Each wheel of a rail cart has a bearing housing on either side. Your part is the seat that joins one housing to the girder's 6 mm web. Eight a cart, 480 a year. Datum: the axle's centre.

The housing has a 139.92 mm spigot and a flange 240 mm wide and 158 mm high, held by four M16 bolts at ±95, ±40 mm. It must drop out downward. The frame presses down on the spigot with 11 kN.

The web has an opening of 76 mm radius, 152 mm wide down to its lower edge 65 mm below the axle, and a 24 mm hole behind each bolt for the tap and the bolt's tip. Keep above that edge and less than 130 mm above the axle, where a cable bridge passes over two of the eight.

The flange seats of a wheel's two housings must end up 192 mm apart within 0.2 mm, and all axles parallel, though welding moves the frame by up to 3 mm.

Nothing finished before welding could hold 0.2 mm on a frame that moves 3 mm. So the pad is a laser-cut S235 blank, 25 mm thick, with stock in its bore. Once the frame is welded, all eight pads are faced, bored and tapped in one clamping.

Facing takes the seat to 20 mm over a width of 260 mm and up to 90 mm above the axle, which leaves about 10 mm round the flange. The saddle is bored to 140 mm, with 0.08 mm of play on the spigot. It runs straight for 15 mm below the axle, then each flank opens by 4 mm to guide the housing in. Pressure in it is only 11 kN / (140 x 20) = 4 MPa.

The blank is 330 x 180 mm, so it laps the web well beyond the opening for its weld. Its upper corners are cut off at 40 mm. Four holes at ±150 mm, outside the faced area, hold it in the welding jig. They are drilled 6.8 mm and tapped M8, for screws from the jig's side: the web covers their backs, so in a plain 6.6 mm hole an M6 screw would find neither a thread nor room for a nut. The screws may reach 20 mm into the 25 mm blank, so that none pushes it off the web.

The model, in FreeCAD:

```python
"""Wheel pad. Its saddle carries a bearing housing; the origin lies on the axle. All eight are faced, bored and tapped in one set-up of the
finished weldment, which puts the axles parallel and in one plane, and the two faces of a wheel 192 apart within 0.2."""

import FreeCAD as App
import Part
from FreeCAD import Vector

GIRDER_Z = 80
THICK_T = 20
FLANGE_D = 290
AXLE_Z = FLANGE_D / 2                               # the cart stands on its flanges
PAD_L = 330
PAD_ABOVE = 115
SADDLE_D = 140
SADDLE_THROAT, SADDLE_FLARE = 15, 4                 # how far under the axle its flanks run straight, and how far they open from there
FACE_STOCK = 5
FACED_L, FACED_ABOVE, FACED_R = 260, 90, 40         # the milled seat of a housing's flange, open below
FOOT_BOLT, FOOT_BOLT_X, FOOT_BOLT_Y = 16, 95, 40
JIG_DRILL_D = 6.8                                   # tapped M8


def corners(x, y):
    return [(-x, -y), (x, -y), (x, y), (-x, y)]


PAD_JIG_HOLES = corners(PAD_L / 2 - 15, FOOT_BOLT_Y)            # for the welding jig's M8 screws, from the face away from the web
SADDLE_FLANK = [(SADDLE_D / 2, 0), (SADDLE_D / 2, -SADDLE_THROAT), (SADDLE_D / 2 + SADDLE_FLARE, GIRDER_Z - AXLE_Z)]

half = SADDLE_FLANK + [(PAD_L / 2, GIRDER_Z - AXLE_Z), (PAD_L / 2, PAD_ABOVE - 40), (PAD_L / 2 - 40, PAD_ABOVE)]
points = half + [(-x, y) for x, y in half[::-1]]
outline = Part.makePolygon([Vector(x, y, 0) for x, y in points])
saddle = Part.Arc(Vector(-SADDLE_D / 2, 0, 0), Vector(0, SADDLE_D / 2, 0), Vector(SADDLE_D / 2, 0, 0)).toShape()
pad = Part.Face(Part.Wire(outline.Edges + [saddle])).extrude(Vector(0, 0, THICK_T + FACE_STOCK))

seat = Part.makeBox(FACED_L, FACED_ABOVE + AXLE_Z, FACE_STOCK, Vector(-FACED_L / 2, -AXLE_Z, THICK_T))
seat = seat.makeFillet(FACED_R, [e for e in seat.Edges if e.BoundBox.ZLength > FACE_STOCK / 2])
pad = pad.cut(seat)

holes = [Part.makeCylinder(FOOT_BOLT / 2, THICK_T + FACE_STOCK, Vector(x, y, 0)) for x, y in corners(FOOT_BOLT_X, FOOT_BOLT_Y)]
holes += [Part.makeCylinder(JIG_DRILL_D / 2, THICK_T + FACE_STOCK, Vector(x, y, 0)) for x, y in PAD_JIG_HOLES]
pad = pad.cut(holes)

result = pad.removeSplitter()
Part.show(result)
```
